The ring finger of this training hand only has to look right and move with the others; it takes no part in the pinch. Design its core, 30 a year.

It starts in a 2.1 mm cross hole through the finger shaft, which is 9.3 mm thick there. Take the shaft's axis and the hole's centre as datum. The glove's finger lies 4.2 mm to the side of the hole, toward the little finger. Its centre line passes, forward and toward the back of the hand, through (21, 5), (34, 0), (45, -9) and (53, -18) mm. The knuckle, about 11 mm in front of the axis, is the roomiest place.

When the finger is knocked backward with 10 N at its tip, it should give by at least 5 mm and spring back. A small pad will cover the last 8 mm. It may get damp under the glove.

A rigid finger would pass every knock to the shaft and its gears. Spring wire can be bone and spring in one, so I use 2 mm wire of stainless 301, which fits the hole with room for adhesive and stands damp.

At the knuckle it makes a loop of just over two turns, 4 mm in radius. A push backward winds the loop in. The loop holds about 51 mm of wire, so 10 N on a 49 mm arm turns it by 9.6° and the tip gives 8 mm. The wire then sees some 620 MPa, before the extra from its curvature.

The loop's pitch of 2.1 mm keeps the turns just apart and carries the wire 4.3 mm sideways, into the middle of its glove finger. The root is 15 mm long: it fills the shaft's hole and holds the loop 1.4 mm clear of the shaft.

Beyond it, legs of 13, 19 and 19 mm with bends of 46° and 13° follow the finger's curve. The bends have a 15 mm radius.

The part in CadQuery (millimetres):

```python
"""Ring finger wire.

The origin is the root's end, flush with the back of the shaft and so 4.65 mm behind its axis.
X points forward, Y toward the back of the hand, and -Z toward the little finger.
"""

import math
import cadquery as cq


def toward(start, length, angle):
    return start[0] + length * math.cos(math.radians(angle)), start[1] + length * math.sin(math.radians(angle))


WIRE_D = 2
WIRE_BEND = 15
LOOP_R, LOOP_PITCH = 4, 2.1  # at the knuckle, where the wire gives
RING_WIRE = (15, 735, [(13, 46), (19, 13), (19, 0)])


def wire_legs(root, sweep_angle, legs):
    """The corners of a finger's wire beyond its loop, and how far the loop has carried them down."""
    corners, heading = [toward((root, LOOP_R), LOOP_R, sweep_angle - 90)], sweep_angle
    for long, bend in legs:
        corners.append(toward(corners[-1], long, heading))
        heading -= bend
    return corners, LOOP_PITCH * sweep_angle / 360


def finger_wire(root, sweep_angle, legs):
    """Spring wire: a root in the finger shaft, a loop that a push on the finger winds in, and the finger's legs."""
    corners, drop = wire_legs(root, sweep_angle, legs)
    straight = cq.Edge.makeLine(cq.Vector(0, 0, 0), cq.Vector(root, 0, 0))
    loop = (
        cq.Wire.makeHelix(LOOP_PITCH, drop, LOOP_R, lefthand=True)
        .rotate(cq.Vector(0, 0, 0), cq.Vector(1, 0, 0), 180)
        .rotate(cq.Vector(0, 0, 0), cq.Vector(0, 0, 1), -90)
        .translate(cq.Vector(root, LOOP_R, 0))
    )
    finger = cq.Wire.makePolygon([cq.Vector(x, y, -drop) for x, y in corners]).fillet(WIRE_BEND)
    path = cq.Wire.assembleEdges([straight, *loop.Edges(), *finger.Edges()])
    return cq.Workplane("YZ").circle(WIRE_D / 2).sweep(path, transition="transformed")


result = finger_wire(*RING_WIRE)
```
